This part ends the air hose between a therapy glove and its table unit. The user pulls it out by hand to free the glove, so it must hold in use and still let go without a latch.

Measure from the socket's mouth. The socket is a smooth bore, 7 mm in diameter midway and 12.4 mm deep, with a lead-in that opens to 7.7 mm. For its mould pin it tapers, from 7.1 mm behind the lead-in to 6.9 mm at the floor. On the other side comes a polyurethane hose, 4 mm bore and 6 mm outside. The air is at up to 70 kPa, pressure or suction, and flows at up to 3 L/min. The plug stands out of the unit's wall and will be knocked sideways. Yearly need: 30,000.

At 70 kPa the air pushes the plug out with 0.07 x 38.5 = 2.7 N. Two O-rings of 4.5 x 1.5 mm seal both ways and should hold that by friction without a latch, which first samples have to show. Their grooves are 4.6 mm in diameter, which leaves 1.2 mm for the 1.5 mm cord: a squeeze of a fifth.

Behind the rings, the last 5.5 mm of the nose is plain and 6.8 mm in diameter. With 0.11 to 0.15 mm of play a side, it meets the socket when the plug is knocked, before the rings are crushed. The nose is 11.9 mm long and clears the socket's floor by 0.5 mm.

The grip is 8 mm in diameter and 18 mm long, with five grooves for the fingers. A barb with a 5.35 mm ridge holds the 4 mm hose. Acetal slides well and keeps its size. The bore narrows from 2.6 mm at both ends to 2.2 mm inside, so two mould pins can meet there and draw out.

The model, in FreeCAD:

```python
"""Hose plug."""

import FreeCAD as App
import Part
from FreeCAD import Vector

HOSE = (6, 4)
BARB_STRETCH = 0.9
BARB_STEP = 0.2
BARB_GRIP = 6
SOCKET_BORE = 7
NOSE_LEN, GRIP_LEN, GRIP_D, PLUG_WAIST = 11.9, 18, 8, 6.5
RING_CORD = 1.5
RING_X = (-9.7, -6.6)


def turned(profile):
    """The solid of a profile of (x, diameter), turned about x."""
    points = [Vector(x, d / 2, 0) for x, d in profile]
    face = Part.Face(Part.makePolygon(points + points[:1]))
    return Part.makeSolid(face.revolve(Vector(0, 0, 0), Vector(1, 0, 0), 360))


def barb(start, end, bore):
    """Profile of a hose barb for tube of that bore."""
    step, neck = 1 if end > start else -1, bore + BARB_STRETCH + 0.05
    return [(start, neck), (end - 2.7 * step, neck), (end - 2.5 * step, neck + 2 * BARB_STEP), (end, bore + 0.5)]


# Two O-rings 4.5 x 1.5, squeezed by a fifth, seal it and hold it in; a pull of the hand frees it. The plain part of the nose takes a knock.
nose, groove = SOCKET_BORE - 0.2, SOCKET_BORE - 1.6 * RING_CORD
land = nose - 0.5
grooves = [corner for x, behind in zip(RING_X, (land, nose)) for corner in ((x - 1.1, land), (x - 1, groove), (x + 1, groove), (x + 1.1, behind))]
ribs = [(x + dx, GRIP_D - dip) for x in range(3, GRIP_LEN - 1, 3) for dx, dip in ((-0.7, 0), (-0.3, 1), (0.3, 1), (0.7, 0))]

result = turned([
    (-NOSE_LEN, 2.6), (-NOSE_LEN, land - 0.8), (-NOSE_LEN + 0.5, land), *grooves, (0, nose), (0, GRIP_D), *ribs,
    (GRIP_LEN - 0.6, GRIP_D), (GRIP_LEN, GRIP_D - 1.2), *barb(GRIP_LEN, GRIP_LEN + BARB_GRIP + 0.5, HOSE[1]), (GRIP_LEN + BARB_GRIP + 0.5, 2.6), (PLUG_WAIST, 2.2)])
Part.show(result)
```
